- Feeds two spray pumps from one tank port. Datum: where the suction axis y and the pumps' common axis x cross.
- Tank: at y = 60, a rubber grommet with a 26.9 mm bore, and M4 threads at z = ±29.
- Strainer: enters from the other side; cap thread M33 × 1.5, seat at y = -42, basket 27 mm across and 66 long.
- Pumps: flanges 70 × 70 mm at x = ±78, M4 screws at ±28.5 mm both ways. Each has a centring collar 53.6 mm across and an O-ring 55 × 2. The impeller, 49 mm across, reaches 21 mm in; its fixed 6 mm spindle reaches 30 mm in and needs support there. A thrust washer, 11 mm across and 1 mm thick, lies between the impeller and that support.
- Outlets: hoses of 13 mm bore leave along -z at x = ±63, toward the flow meter.
- 20 litres a minute from each pump at 2 bar.
- Pesticides and fertilisers. 10,000 a year.

One moulding replaces a tee, two pump housings and the hoses between them, and with them most of the places that could leak. Glass-filled PP stands up to the liquids and is stiff enough to hold the pump flanges flat.

Suction runs straight through. The strainer sits in a bore of about 30 mm, followed by one of at least 23 mm, where 40 litres a minute flows at 1.6 m/s.

Each pump chamber is 54 mm across. A web across its inlet, which tapers from 3 mm at the strainer to 2 mm at the chamber, carries a boss for the spindle's end. The O-ring lies in a step 1.5 mm deep, which squeezes it by a quarter. At 2 bar the pump is pushed off with about 550 N, shared by four screws.

The hose spigots have a 15.4 mm bead, with a seat for the clamp cut behind it. Slides form the chambers and the suction bore; screw holes and the strainer's thread are machined.

CAD program (CadQuery, mm):

```python
"""Pump manifold."""

import math
import cadquery as cq


def tan(degrees):
    return math.tan(math.radians(degrees))


PUMP_BARB = 13.95
BEAD_D, BEAD_L, CLIP_SEAT = 15.4, 3, 8  # the bead behind which a pump hose is clamped
TANK_INSERTS = [(0, 29), (0, -29)]
PUMP_INLET, VOLUTE_X, VOLUTE_BORE, PUMP_FLANGE = 60, (52, 78), 54, (70, 70, 7)
PUMP_SCREWS = [(28.5, 28.5), (-28.5, 28.5), (-28.5, -28.5), (28.5, -28.5)]
OUTLET, SPIGOT_END = (63, -15, -52), 70

# planes whose local y is the axis of a turned feature
ALONG = "ZX"  # features that run along x
ASIDE = "XY"  # features that run along y
UPRIGHT = "XZ"  # features that run along z


def turned(profile, on, origin=(0, 0, 0)):
    """Revolves a profile of (radius, height)."""
    return cq.Workplane(on, origin=origin).polyline(profile).close().revolve(360, (0, 0, 0), (0, 1, 0))


def post(d, start, end, draft=0):
    """A round boss or hole along x, d across at its start."""
    return turned([(0, start), (d / 2, start), (d / 2 - abs(end - start) * tan(draft), end), (0, end)], ALONG)


def drafted(width, height, radius, at, rise):
    """A rounded block that rises from z = 0, narrowing by 1 degree."""
    profile = cq.Sketch().rect(width, height).vertices().fillet(radius)
    return cq.Workplane("XY", origin=(*at, 0)).placeSketch(profile).extrude(rise, taper=1)


PORT_FLANGE, VOLUTE_FLANGE_T, SPINDLE = (44, 74, 14), 5.5, (-30, 22)
VOLUTE = [(0, 0), (10.8, 0), (11.4, VOLUTE_X[0] + 4), (VOLUTE_BORE / 2 - 0.4, VOLUTE_X[0] + 4), (VOLUTE_BORE / 2, VOLUTE_X[1] - 1.5),
          (29.9, VOLUTE_X[1] - 1.5), (30, VOLUTE_X[1]), (0, VOLUTE_X[1])]  # ends in the seat of O-ring 55 x 2
STRAINER_BORE = [(0, -42), (15.6, -42), (15, 24), (0, 24)]
INLET_BORE = [(0, 24), (11.6, 24), (12.1, SPIGOT_END), (0, SPIGOT_END)]
PORT_SPIGOT = [(0, PUMP_INLET), (14.1, PUMP_INLET), (14, SPIGOT_END - 2), (13.2, SPIGOT_END), (0, SPIGOT_END)]  # squeezes the port's grommet by a fifth
OUTLET_BORE = [(0, OUTLET[2]), (5.2, OUTLET[2]), (4.8, -12), (0, -12)]
STRAINER_THREAD = [(0, -43), (16.5, -43), (16.5, -29), (15.75, -29), (15.75, -26), (0, -26 + 0.6 * 15.75)]  # M33 x 1.5


def port_flange():
    """The flange on the tank."""
    width, height, radius = PORT_FLANGE
    return (
        cq.Workplane("XZ", origin=(0, PUMP_INLET, 0))
        .rect(width, height)
        .extrude(6)
        .edges("|Y")
        .fillet(radius)
        .faces(">Y")
        .workplane(origin=(0, PUMP_INLET, 0))
        .pushPoints(TANK_INSERTS)
        .hole(4.5)
        .intersect(drafted(44, 12, 1, (0, PUMP_INLET + 1), 38))
        .mirror("XY", union=True)
    )


def pump_flange():
    width, height, radius = PUMP_FLANGE
    return (
        cq.Workplane("YZ", origin=(VOLUTE_X[1] - 8, 0, 0))
        .rect(width, height)
        .extrude(8)
        .edges("|X")
        .fillet(radius)
        .faces(">X")
        .workplane(origin=(VOLUTE_X[1], 0, 0))
        .pushPoints(PUMP_SCREWS)
        .hole(4.5)
        .intersect(drafted(2 * VOLUTE_FLANGE_T + 1, width, 1, (VOLUTE_X[1] + 0.5, 0), 36))
        .mirror("XY", union=True)
    )


def outlet_spigot():
    low, high = OUTLET[2] + BEAD_L, OUTLET[2] + BEAD_L + CLIP_SEAT
    at = (OUTLET[0], OUTLET[1], 0)
    spigot = turned([(0, -12), (8.1, -12), (BEAD_D / 2, OUTLET[2] + BEAD_L - 0.5), (6.5, OUTLET[2]), (0, OUTLET[2])], UPRIGHT, at)
    return spigot.cut(turned([(PUMP_BARB / 2, low), (9, low), (9, high), (PUMP_BARB / 2, high)], UPRIGHT, at))


def volute_room():
    """Less the web across its inlet, whose boss holds the front of the spindle."""
    top = VOLUTE_X[0] + 4
    web = cq.Workplane("YZ").rect(3.2, 26).extrude(top - 1, taper=0.6)
    return (
        turned(VOLUTE, ALONG)
        .cut(web)
        .cut(post(12, 0, top, 0.6))
        .union(post(6.1, top, VOLUTE_X[1] + SPINDLE[0] - 0.3))
        .union(post(4.4, top, 0, 0.6))
    )


pump_side = (
    turned([(0, 0), (13.5, 0), (14, VOLUTE_X[0]), (30.5, VOLUTE_X[0] + 0.5), (31, VOLUTE_X[1]), (0, VOLUTE_X[1])], ALONG)
    .union(pump_flange())
    .union(outlet_spigot())
)
room = volute_room()
outlet_bore = turned(OUTLET_BORE, UPRIGHT, (OUTLET[0], OUTLET[1], 0))

manifold = (
    turned([(0, -42), (19.5, -42), (18.5, 26), (15.5, 29), (15.5, 57), (0, 57)], ASIDE)
    .union(port_flange())
    .union(turned(PORT_SPIGOT, ASIDE))
    .union(pump_side)
    .union(pump_side.mirror("YZ"))
    .cut(turned(STRAINER_BORE, ASIDE))
    .cut(turned(INLET_BORE, ASIDE))
    .cut(room)
    .cut(room.mirror("YZ"))
    .cut(outlet_bore)
    .cut(outlet_bore.mirror("YZ"))
    .cut(turned(STRAINER_THREAD, ASIDE))
)

result = manifold
```
